A press's flywheel shaft turns at 252 rpm in two roller bearings outside the frame, one on each side, and each needs a housing that carries it from the side plate. Measured outward from the plate's face, the 180 mm bearing lies from 95 to 141 mm, a seal of 160 x 12 mm on the 130 mm shaft begins at 75 mm, and an 18 mm thick cover with a second seal must end before a guard sheet at 173 mm; the plate is 55 mm thick, with a 200 mm bore and a 320 mm seat faced 3 mm deep. At the pinion's end 4 mm rings fix the bearing on both sides, at the flywheel's end it must float, and the blow loads the pinion's bearing with about 100 kN across the shaft; grease comes from below, dust must stay out, and 80 housings are needed a year.

The bearing's centre stands 118 mm out from the frame, so 100 kN bends the barrel where it meets the flange with 100 x 93 = 9.3 kN m. At 240 mm outside and 138 mm inside, that gives about 8 MPa, which grey iron takes easily. A 310 mm flange on a hollow barrel would mostly be chips if cut from bar, so it is sand-cast round a core and turned all over.

A spigot fills the plate's 200 mm bore for 52 mm and takes the sideways load. Six M16 screws on a 276 mm circle hold the flange against tipping.

The 180 mm bore starts at 91 mm and ends at 151 mm. That leaves 4 mm inside the bearing, for a ring at one end of the shaft and for float at the other, so one housing serves both. The barrel's 30 mm wall takes the cover's M10 threads. A grease port below leads to the bearing's mid-width.

The part in build123d (millimetres):

```python
"""Bearing housing."""

import math
from build123d import *

PITCH = {4: 0.7, 5: 0.8, 6: 1, 8: 1.25, 10: 1.5, 12: 1.75, 16: 2, 20: 2.5, 24: 3}
CLEAR = {3: 3.4, 4: 4.5, 5: 5.5, 6: 6.6, 8: 9, 10: 11, 12: 13.5, 16: 17.5, 20: 22, 24: 26}
SNUG = 0.04
RUNNING = 0.2
OIL_PORT = 9.73
OIL_CORE = 8.8
OIL_THREAD = 10
OIL_WAY = 6
NIPPLE_D, NIPPLE_PITCH = 10, 1  # grease nipples DIN 71412
NIPPLE_CORE = NIPPLE_D - NIPPLE_PITCH
SPOT_FACE = (18, 1)  # under oil fittings: diameter, depth; the grease nipple here has none


def polar(r, angle, centre=(0, 0)):
    return centre[0] + r * math.cos(math.radians(angle)), centre[1] + r * math.sin(math.radians(angle))


def bolt_circle(d, count, start=0):
    return [polar(d / 2, start + k * 360 / count) for k in range(count)]


PLATE_IN = 305
PLATE_T = 55
PLATE_OUT = PLATE_IN + PLATE_T
SEAT_SUNK = 3
BACK_D = 130
BEARING_X, BEARING, SEAL = 455, (120, 180, 46), (130, 160, 12)  # 23024
CARTRIDGE_D = 200
CARTRIDGE_FLANGE = 310
CARTRIDGE_T = 25
BARREL_D = 240
BARREL_END = 511
CARTRIDGE_SCREWS, COVER_SCREWS = bolt_circle(276, 6), bolt_circle(210, 6)
SEAL_XS = (BEARING_X - 20, BARREL_END + 14)
LOCATING_RING = (BEARING[1] - RUNNING, 168, 4)  # two fix the bearing at the pinion; the other one floats
CUT = Mode.SUBTRACT
UP = (0, 0, 1)
RIGHT = (1, 0, 0)


def at(x, y, z, way=UP):
    """A place whose z axis points that way; if that is along x, its own x lies along y, or minus y if it points to minus x, and its own y along z."""
    return Plane((x, y, z), x_dir=(0, way[0], 0) if way[0] else (-way[1] or 1, 0, 0), z_dir=way).location


def spots(face, points):
    return [face * Pos(*p) for p in points]


def radial(r, z, angles):
    """Places on a cylinder about z that look outward."""
    return [Rot(0, 0, a) * at(r, 0, z, RIGHT) for a in angles]


def outline(points):
    """A polygon; a third number rounds that corner."""
    with BuildSketch(mode=Mode.PRIVATE) as sketch:
        with BuildLine():
            Polyline(*[p[:2] for p in points], close=True)
        make_face()
        for u, v, r in (p for p in points if len(p) > 2):
            fillet(sketch.vertices().sort_by_distance((u, v, 0))[0], r)
    return sketch.sketch


def turned(points, mode=Mode.ADD, centre=(0, 0)):
    """A section of (radius, z), revolved about an upright axis."""
    revolve(Pos(centre) * (Plane.XZ * outline(points)), Axis(centre, UP), mode=mode)


def drill(places, d, depth):
    with Locations(*places):
        Cylinder(d / 2, depth, align=(Align.CENTER, Align.CENTER, Align.MAX), mode=CUT)


def tap(places, d, depth):
    """Blind threads, drilled three pitches deeper."""
    drill(places, d, depth)
    drill(places, d - PITCH[d], depth + 3 * PITCH[d])


def oil_port(places, sunk=SPOT_FACE[1], d=OIL_PORT, core=OIL_CORE):
    """G1/8 unless other diameters are given, under a spot face if it is sunk."""
    if sunk:
        drill(places, SPOT_FACE[0], sunk)
    drill(places, d, sunk + OIL_THREAD)
    drill(places, core, sunk + OIL_THREAD + 4)


def grease_port(places):
    oil_port(places, 0, NIPPLE_D, NIPPLE_CORE)


def cartridge_section():
    spigot, flange, barrel, bore, shoulder, seal_bore = (CARTRIDGE_D - SNUG) / 2, CARTRIDGE_FLANGE / 2, BARREL_D / 2, BEARING[1] / 2, LOCATING_RING[1] / 2, SEAL[1] / 2
    end, seat, seal = BARREL_END - PLATE_OUT, BEARING_X - PLATE_OUT - LOCATING_RING[2], SEAL_XS[0] - PLATE_OUT
    mouth = seal + SEAL[2] + 2
    return [(BACK_D / 2 + 4, -PLATE_T), (spigot - 2, -PLATE_T), (spigot, 2 - PLATE_T), (spigot, -SEAT_SUNK), (flange, -SEAT_SUNK), (flange, CARTRIDGE_T - 1), (flange - 1, CARTRIDGE_T), (barrel, CARTRIDGE_T, 4), (barrel, end),
            (bore + 1, end), (bore, end - 2), (bore, seat), (shoulder, seat), (shoulder, mouth), (seal_bore + 0.5, mouth), (seal_bore, mouth - 1.5), (seal_bore, seal), (BACK_D / 2 + 4, seal)]


nipple = radial(BARREL_D / 2, BEARING_X + BEARING[2] / 2 - PLATE_OUT, [270])
with BuildPart() as housing:
    turned(cartridge_section())
    drill(spots(Pos(0, 0, CARTRIDGE_T), CARTRIDGE_SCREWS), CLEAR[16], CARTRIDGE_T + SEAT_SUNK)
    tap(spots(Pos(0, 0, BARREL_END - PLATE_OUT), COVER_SCREWS), 10, 22)
    grease_port(nipple)
    drill(nipple, OIL_WAY, BARREL_D / 2)

result = housing.part
```
